- Closes the underside of a grease-filled crank housing and carries the crank's lower bearing.
- Datum: the crank's axis, at the joint face.
- Housing: cast iron, from 50 behind to 96 ahead, and 85 to each side. Its cavity runs from 36 behind to 70 ahead, and 69 to each side. The front is the low end at work.
- Bearing: 6004 (20 x 42 x 12), its upper face level with the joint. The shaft ends level with the bearing's lower face. Another bearing locates the shaft endwise.
- Load: 1.6 kN sideways at 50 Hz, 3.1 kN at peak.
- Fluid grease must stay in and be drainable.
- 120 a year.

The bearing load must reach the housing without the joint creeping, and the crank must stay square.

- **Plate:** S235, 16 mm thick, milled. Seat, seal groove and dowel holes are cut in one set-up, so they stay true to each other.
- **Bearing seat:** 42 mm, 12.2 deep. The 0.2 mm keeps the cover from pressing on the bearing endwise. A 36 mm relief below keeps the turning ring and shaft off the floor, which is still 3 mm thick.
- **Dowels:** two of 6 mm place the cover. They have 0.03 mm of play in it, so the friction of the clamped joint must hold the side load. Six M5 screws of class 8.8, tightened to 6 kN each, hold 6 x 6 x 0.12 = 4.3 kN, against 3.1 kN at peak. Should the joint ever slip, the dowels catch it at 3,100 / (2 x 28) = 55 MPa.
- **Seal:** a groove of 2.5 x 1.6 for a 2 mm O-ring, squeezed by 20%. The six M5 screws stand outside it, so none can leak. Their heads are sunk.
- **Drain:** an M10 x 1 hole 62 mm ahead of the crank, near the low end of the bath.

The model, in FreeCAD:

```python
"""Striker cover. x runs forward and z up; the crank's axis is at x = 348, y = 0, and the joint face at z = 26."""

import FreeCAD as App
import Part
from FreeCAD import Vector

CLEAR = {3: 3.4, 4: 4.5, 5: 5.5, 6: 6.6, 8: 9, 10: 11, 12: 13.5}
SIDES = (-1, 1)  # right, left
SLIP, K5 = 0.03, 0.01  # play of a located piece, and the light grip on a bearing's ring or a dowel
LEAD_IN = 0.8  # chamfer at the mouth of a milled bore
B6004 = (20, 42, 12, 27)
END_PLAY = 0.2
CRANK_U = 348
CASE_U, CASE_HALF, CASE_W, COVER_T = (298, 444), 85, 26, 16
BAY_U = (329, 418)
BAY_HALF = 69
BAY_R = 10
CHAMBER_R = 36
SEAL_LAND = 3
SEAL_GROOVE = (2.5, 1.6)
DRAIN_AT = (410, 0)
PLUG_M = 10
RELIEF_D = 36
COVER_SCREWS = [(u, s * 78.5) for u in (306, 371, 436) for s in SIDES]
COVER_DOWELS = [(340, -79), (408, 79)]
DOWEL_D = 6
COVER_SINK = (10, 6)


def rod(d, z0, z1, at):
    return Part.makeCylinder(d / 2, z1 - z0, Vector(*at, z0))


def holes(d, depth, points):
    """Holes that enter the joint face at these points."""
    return [rod(d, CASE_W - depth, CASE_W, p) for p in points]


def lead_ins(d, points):
    """Chamfers at the mouths of bores at these points of the joint face."""
    height = LEAD_IN + 1
    return [Part.makeCone(d / 2 - 1, d / 2 + LEAD_IN, height, Vector(*p, CASE_W - height)) for p in points]


def rounded(x, half, r, depth):
    """A block with round corners, from the joint face down; x is (from, to), and y a half size."""
    block = Part.makeBox(x[1] - x[0], 2 * half, depth, Vector(x[0], -half, CASE_W - depth))
    corners = [e for e in block.Edges if abs(e.Vertexes[0].Z - e.Vertexes[-1].Z) > depth / 2]
    return block.makeFillet(r, corners)


def seal_path(grow):
    """What a flank of the O-ring's groove encloses."""
    land = SEAL_LAND + grow
    return rounded((CRANK_U - CHAMBER_R - land, BAY_U[1] + land), BAY_HALF + land, BAY_R + land, SEAL_GROOVE[1])


bottom = CASE_W - COVER_T
crank = (CRANK_U, 0)
cover = rounded(CASE_U, CASE_HALF, 4, COVER_T)

cuts = [
    rod(B6004[1] - K5, CASE_W - B6004[2] - END_PLAY, CASE_W, crank),
    rod(RELIEF_D, CASE_W - B6004[2] - 1, CASE_W, crank),
]
for p in COVER_SCREWS:
    cuts.append(rod(CLEAR[5], bottom, CASE_W, p))
    cuts.append(rod(COVER_SINK[0], bottom, bottom + COVER_SINK[1], p))
cuts += holes(DOWEL_D + SLIP, COVER_T, COVER_DOWELS)
cuts += lead_ins(B6004[1] - K5, [crank])
cuts += lead_ins(DOWEL_D + SLIP, COVER_DOWELS)
cuts += holes(PLUG_M, COVER_T, [DRAIN_AT])  # M10 x 1
cuts.append(seal_path(SEAL_GROOVE[0] / 2).cut(seal_path(-SEAL_GROOVE[0] / 2)))

for tool in cuts:
    cover = cover.cut(tool)

result = cover.removeSplitter()
Part.show(result)
```
